Where a pool cleaner's turning hose pipe leaves the body, it needs a side bearing inside a moulded nut. Heights are from the lower end of the bearing's seat.

- The seat is 12.2 mm high. It is 44.4 mm across at its lower end and narrows to 44.14 mm at its top, for draft. A lip with a 42.4 mm hole closes its top.
- A bead of 44 mm lies just below the seat. The bearing comes in from below, past this bead, and must then stay in place without glue.
- The pipe is 40 mm across and turns slowly. Side load is under 10 N.
- The pipe is pushed through once at assembly. It has two opposite barbs, 11 mm wide and 42 mm over their tips.
- Grit gets in and has to get out again.
- Chlorinated water; 30,000 a year.

Under 10 N on a 40 mm pipe the pressure is about 0.02 MPa, so wear comes from grit and not from load. I take a plain HDPE sleeve, which runs wet and gives enough to snap in.

It is 12 mm long and, at its lower end, 44.4 mm across with a 2 mm wall. Its outside narrows with the seat, to 44.12 mm just under the upper bevel, where the wall is 1.7 mm. The bead is 0.2 mm high on the radius, and the sleeve squeezes past it and sits under the lip. A bevel at its upper end leads it in. The bore starts at 40.4 mm, 0.2 mm clear of the pipe all round, and widens a little upward for draft.

The barbs would not pass that bore, so two grooves, 12 mm wide and 42.1 mm across, run right through it. They leave 1.15 mm of wall at the lower end and 0.9 mm just under the upper bevel. After assembly the same grooves let grit wash out.

The grooves run lengthwise, so the bush is injection moulded with a straight pull and no slides.

The part in build123d (millimetres):

```python
"""Journal bush. The outer pipe's bearing in the hand nut. Two grooves pass the pipe's barbs, and let grit wash out."""

from build123d import *

BUSH_WALL = 2
JOURNAL_BORE_R = 20.2
JOURNAL_L = 12
LATCH_W = 11
LATCH_BARB = 1
PIPE_R = 20


def profile(*points, plane=Plane.XZ):
    """A closed outline of straight lines; as (radius, z) it is a section to revolve."""
    with BuildSketch(plane) as sketch:
        with BuildLine():
            Polyline(*points, close=True)
        make_face()
    return sketch.sketch


bore, out = JOURNAL_BORE_R, JOURNAL_BORE_R + BUSH_WALL
with BuildPart() as part:
    revolve(profile((bore, 0), (out, 0), (out - 0.14, JOURNAL_L - 0.6), (out - 0.5, JOURNAL_L), (bore + 0.5, JOURNAL_L),
                    (bore + 0.12, JOURNAL_L - 0.4)), Axis.Z)
    with BuildSketch():
        Circle(PIPE_R + LATCH_BARB + 0.05)
        Rectangle(4 * PIPE_R, LATCH_W + 1, mode=Mode.INTERSECT)
    extrude(amount=JOURNAL_L, taper=-0.55, mode=Mode.SUBTRACT)

result = part.part
```
